- Front half of a toy robot's belt, in a second colour, with a pendant below the buckle. 100,000 a year.
- Datum: the robot's middle, heights above the floor, depth forward from the side seam.
- It lies on the pelvis. Half width / depth there: 32 / 30 mm at 170 high, 35.5 / 33 at 182, 38.5 / 33.5 at 192, 40 / 33.5 at 200, 39 / 33 at 207; sections are rounded rectangles.
- A buckle plate on the pelvis, 21.4 mm wide at the belt's depth with a round lower end at 193.8, rises above the belt and must stay in sight.
- The belt's rear half meets it at the seam, from 197.6 to 207.5 high.
- The thighs move below 197 high, beyond 33.5 mm from the middle.
- Two 2.8 mm holes in the pelvis, 20 mm either side at 203.5, can locate it.
- No load but handling.

Moulding the belt separately gives a clean colour edge without masking and paint. It is a 1.4 mm skin of ABS that follows the pelvis with a 0.1 mm gap for cement.

At the sides it is 9.9 mm high, to run on into the rear half, and its hem at 197.6 stays above the thighs. In front it widens into a pendant that ends at about 176. A U-shaped opening, about 23.2 mm wide, clears the buckle by 0.9 mm a side.

Two 2.6 mm pegs on the back reach 3 mm below the pelvis's skin and place the belt while the cement sets. They point straight back, in line with the mould's opening, so no slide is needed. The parting follows the curved edge.

CAD program (CadQuery, mm):

```python
"""Belt front."""

import math
import cadquery as cq

GLUE_GAP = 0.1
SKIN_DRAFT = 1.5
CORE_DRAFT = 0.55
ARCH_STEPS = 12

PEG_D = 2.6
# height, half width, depth in front of the seam, fullness
PELVIS = [(155.5, 12, 6, 2.4), (157, 21, 15, 2.6), (161, 28, 23, 2.7), (170, 32, 30, 2.7), (182, 35.5, 33, 2.7), (192, 38.5, 33.5, 2.8),
          (200, 40, 33.5, 3), (207, 39, 33, 3), (220, 35.5, 30.5, 2.8)]
BELT_TOP, BELT_HEM = 207.5, 197.6
BELT = [(0, 175.5, 1), (12, 182, 25), (18.5, 190, 6), (19.3, 199.5, 1), (30, 199.5, 0), (33, BELT_HEM, 0), (46, BELT_HEM, 0), (46, BELT_TOP, 0),
        (11.3, BELT_TOP, 0), (11.3, 193.2, 11.1)]
BELT_PEGS = [(-20, 203.5), (20, 203.5)]


def slope(degrees):
    return math.tan(math.radians(degrees))


def both(half):
    """A symmetric outline from its right half, which starts on the middle line."""
    return [*half, *((-u, v, r) for u, v, r in half[:0:-1])]


def corners(points):
    """Each corner of an outline, the ways into and out of it, how far it bends, and its radius."""
    at = [cq.Vector(u, v) for u, v, r in points]
    ways = [(b - a).normalized() for a, b in zip(at, at[1:] + at[:1])]
    return [(at[k], ways[k - 1], ways[k], math.atan2(ways[k - 1].cross(ways[k]).z, ways[k - 1].dot(ways[k])), p[2]) for k, p in enumerate(points)]


def grown(points, by):
    """The counterclockwise outline moved outward all round."""
    out = []
    for at, come, go, bend, r in corners(points):
        along = come + go
        at = at + cq.Vector(along.y, -along.x).normalized() * (by / math.cos(bend / 2))
        out.append((at.x, at.y, r and r + math.copysign(by, by * bend)))
    return out


def outline(points, height):
    """A closed wire through corners (u, v, radius), at a height in front of the seam."""
    ends = []
    for at, come, go, bend, r in corners(points):
        reach = r * math.tan(abs(bend) / 2)
        middle = at + (go - come).normalized() * (r / math.cos(bend / 2) - r)
        ends.append([(p.x, p.y) for p in (at - come * reach, middle, at + go * reach)] + [r])
    wire = cq.Workplane("XZ", origin=(0, -height, 0)).moveTo(*ends[-1][2])
    for a, middle, b, r in ends:
        wire = wire.lineTo(*a)
        if r:
            wire = wire.threePointArc(middle, b)
    return wire.close().val()


def slab(points, root, tip, draft):
    """An outline raised from height root to tip; it narrows by the draft on the way."""
    return cq.Solid.makeLoft([outline(points, root), outline(grown(points, -(tip - root) * slope(draft)), tip)], True)


def even(rows, count):
    """Rows at even steps, on curves that pass through the given ones and never overshoot them."""
    steps = [math.hypot(b[0] - a[0], max(abs(v - u) for u, v in zip(a[1:4], b[1:4]))) for a, b in zip(rows, rows[1:])]
    rates = [[(v - u) / h for u, v in zip(a, b)] for a, b, h in zip(rows, rows[1:], steps)]
    slopes = [rates[0], *([2 * p * q / (p + q) if p * q > 0 else 0 for p, q in zip(a, b)] for a, b in zip(rates, rates[1:])), rates[-1]]
    out = []
    for i in range(count):
        s, k = i * sum(steps) / (count - 1), 0
        while k < len(steps) - 1 and s > steps[k]:
            s, k = s - steps[k], k + 1
        t, h = s / steps[k], steps[k]
        out.append([(1 + 2 * t) * (1 - t) ** 2 * a + t * (1 - t) ** 2 * h * p + t * t * (3 - 2 * t) * b + t * t * (t - 1) * h * q
                    for a, b, p, q in zip(rows[k], rows[k + 1], slopes[k], slopes[k + 1])])
    return [out[0], *([(u + 4 * v + w) / 6 for u, v, w in zip(*three)] for three in zip(out, out[1:], out[2:])), out[-1]]


def arch(s, a0, a1, high, n, lean):
    """Points on half a section, from rim to rim over the crown, and one more past each rim. n: 2 is an ellipse, 3 is full."""
    middle, wide, lean = (a0 + a1) / 2, (a1 - a0) / 2, min(lean * high, 0.3 * (a1 - a0))
    ways = [(math.cos(math.radians(1.5 * k)), math.sin(math.radians(1.5 * k))) for k in range(121)]
    rays = [(u, v, (abs(u) ** n + abs(v) ** n) ** (-1 / n)) for u, v in ways]
    fine = [(middle + (wide - lean * v * r) * u * r, high * v * r) for u, v, r in rays]
    run, points = [0], []
    for p, q in zip(fine, fine[1:]):
        run.append(run[-1] + math.dist(p, q))
    for k in range(ARCH_STEPS + 1):
        at = run[-1] * k / ARCH_STEPS
        i = max(j for j in range(120) if run[j] <= at)
        points.append([u + (v - u) * (at - run[i]) / (run[i + 1] - run[i]) for u, v in zip(fine[i], fine[i + 1])])
    past = [(a + math.copysign(2 * lean * h / high, a - middle), -h) for a, h in (points[1], points[-2])]
    return [cq.Vector(s, *p) for p in (past[0], *points, past[1])]


def near(items, k):
    return items[max(k - 1, 0)], items[min(k + 1, len(items) - 1)]


def set_in(grid, inset):
    """Sections of points (u, v, height over the seam), set in from their skin by inset. The first and the last stay flat."""
    net = []
    for k, section in enumerate(grid):
        before, after = near(grid, k)
        outs = [(near(section, j)[1] - near(section, j)[0]).cross(after[j] - before[j]).normalized() for j in range(len(section))]
        points = [p - out * inset for p, out in zip(section, outs)]
        if k in (0, len(grid) - 1):
            square = (section[1] - section[-2]).cross(cq.Vector(0, 0, 1)).normalized()
            level = sum(p.dot(square) for p in points) / len(points)
            points = [p + square * (level - p.dot(square)) for p in points]
        net.append(points)
    return net


def pelvis_hull(inset=0.0, count=18):
    """The smooth front of the pelvis, set in from its skin by inset, and all that lies behind it."""
    rows = even([(s, -half, half, high, n) for s, half, high, n in PELVIS], count)
    steep = [min(math.hypot(1, max(abs(b[1] - a[1]), abs(b[2] - a[2])) / (b[0] - a[0])), 4) for a, b in (near(rows, k) for k in range(count))]
    grid = set_in([arch(*r, slope(SKIN_DRAFT) * s) for r, s in zip(rows, steep)], inset)
    net = [[cq.Vector(p.y, -p.z, p.x) for p in section] for section in grid]
    skin = cq.Face.makeSplineApprox(net, tol=0.015, minDeg=3)
    return cq.Solid.extrudeLinear(skin, cq.Vector(0, 80, 0))


def depth(shape, at):
    """How far from the seam the skin lies."""
    u, v = at
    inside = cq.Edge.makeLine(cq.Vector(u, 0, v), cq.Vector(u, -60, v)).intersect(shape)
    return -min(p.Y for p in inside.Vertices())


def peg(skin, at):
    """A peg that widens toward its root in the belt."""
    tip = depth(skin, at) - 3
    return cq.Solid.makeCone(PEG_D / 2, PEG_D / 2 + 4 * slope(0.6), 4, cq.Vector(at[0], -tip, at[1]), cq.Vector(0, -1, 0))


belt = (
    cq.Workplane(obj=slab(both(BELT), 0.05, 40, CORE_DRAFT))
    .intersect(cq.Workplane(obj=pelvis_hull(-GLUE_GAP - 1.4)))
    .cut(cq.Workplane(obj=pelvis_hull(-GLUE_GAP)))
)

pelvis = pelvis_hull()
for place in BELT_PEGS:
    belt = belt.union(cq.Workplane(obj=peg(pelvis, place)))

result = belt
```
